A circling drive frame has a cross member near each end, which carries four rails and passes their load to a central spine through the spine's tenon, 2 mm wide and 2 mm high. From the tenon's centre, the rails are 1.1 mm thick and stand 15 and 21.2 mm to each side, with their lower edges 3.2 mm up and notched there 1.2 mm wide and 1 mm high; on each side a keeper of 1 mm card, 5 mm wide between the two rails and reaching down to 3.2 mm up, is glued to the member's face away from the robot's middle, and its head holds both rails down; a flange lies 2 mm below, 1 mm thick, with slots of 1 by 5.2 mm 10 mm to each side; and passing parts limit the height to 2.5 mm within 5 mm of the centreline, 4.5 mm within 9 mm and 5.5 mm within 14 mm, and the half-width to 22.3 mm. The outer rails push up or the inner ones pull down with 0.6 N each, 20 times a second, and 40 members are needed a year.

The upward and downward loads lie in one plane, so a flat piece of 1 mm card, laser-cut, does the job.

The middle is 4 mm deep and stays low, then the beam rises to the rails. Each inner rail drops into a 1.2 mm slot, whose inner horn is only 1 mm high to respect the height limit. Each outer rail rests on a step against an upright face, and the beam ends flush with it at 21.75 mm. A step can't hold a rail that pushes up, so between the two rails the beam stands 2.5 mm above their seats, as a land for the keeper. The keeper laps it by 5 x 3.5 = 17.5 mm², and 0.6 N puts only 0.03 MPa on the glue.

The mortise, 2.2 by 2.05 mm, sits at half depth, where bending stress is least. The section left there is (4³ - 2.05³) / 12 / 2 = 2.3 mm³. The outer rails give 0.6 x 21.2 = 12.7 N·mm, so 5.5 MPa.

Two tabs, 5 by 1 mm, go down into the flange, which keeps the beam straight and square.

The part in CadQuery (millimetres):

```python
"""Cross beam. Its lower edge lies on y = 0, 2 mm below the tenon's centre. It is mortised for the spine's tenon, runs low under the passing parts, and rises to the rails.

OUTER.rail is the place of the inner rails, and INNER.rail that of the outer ones: each is named after its legs' hinges on the fixed frame.
"""

import cadquery as cq

PLY = 0.5  # black card, one ply on each side of the film
FILM = 0.1  # polyester, right through each laminate
LAMINATE = 2 * PLY + FILM
CARD = 1.0  # members that carry no hinge
SLOT = 1.2  # takes a card or a laminate, with glue
GAP = 0.7  # from a hinge's axis to the card; every hinge lies flat at mid-stroke
OUTER_Y = 23
INNER_Y = 8
TAB = 5
LIFT_Z, DROP = 18.5, 6  # height of the lift hinges; drop link, hinge to hinge
FIN = 1.4


class Tripod:  # planes of its lift hinges and its drop links; from each to the nearer swing hinge
    def __init__(self, pivot, rail, stub):
        self.pivot, self.rail, self.stub = pivot, rail, stub


OUTER = Tripod(OUTER_Y, 15, GAP + LAMINATE / 2)
INNER = Tripod(INNER_Y, 21.2, GAP + LAMINATE / 2 + FIN)  # its longer stubs give it the outer tripod's stride
RAIL_Z = LIFT_Z + DROP
RAIL_NOTCH = 1
DRIVE_BOTTOM = 20
DRIVE_LOW = 24
DRIVE_TAB = 2
HORN = 2.5
HORN_WIDTH = 1.5
INNER_HORN = 1  # low enough to pass under the motor's end
PLATE_TAB_Y = 10
GLUE_GAP = 0.05

low, seat, half = DRIVE_LOW - DRIVE_BOTTOM, RAIL_Z + GAP + RAIL_NOTCH - DRIVE_BOTTOM, INNER.rail + LAMINATE / 2
horn, top, face = OUTER.rail - SLOT / 2 - HORN_WIDTH, seat + HORN, INNER.rail - LAMINATE / 2

rail_slot = cq.Workplane("XY").moveTo(OUTER.rail, seat).rect(SLOT, HORN, centered=(True, False)).extrude(CARD)
plate_tab = cq.Workplane("XY").moveTo(PLATE_TAB_Y, -CARD).rect(TAB, CARD, centered=(True, False)).extrude(CARD)
mortise = cq.Workplane("XY").center(0, low / 2).rect(CARD + SLOT, DRIVE_TAB + GLUE_GAP).extrude(CARD)

beam = (
    cq.Workplane("XY")
    .polyline([(0, 0), (OUTER.rail, 0), (half, low), (half, seat), (face, seat), (face, top), (OUTER.rail, top),
               (OUTER.rail, seat + INNER_HORN), (horn, seat + INNER_HORN), (horn - HORN_WIDTH, low), (0, low)])
    .close()
    .extrude(CARD)
    .cut(rail_slot)
    .union(plate_tab)
    .mirror("YZ", union=True)
    .cut(mortise)
)

result = beam
```
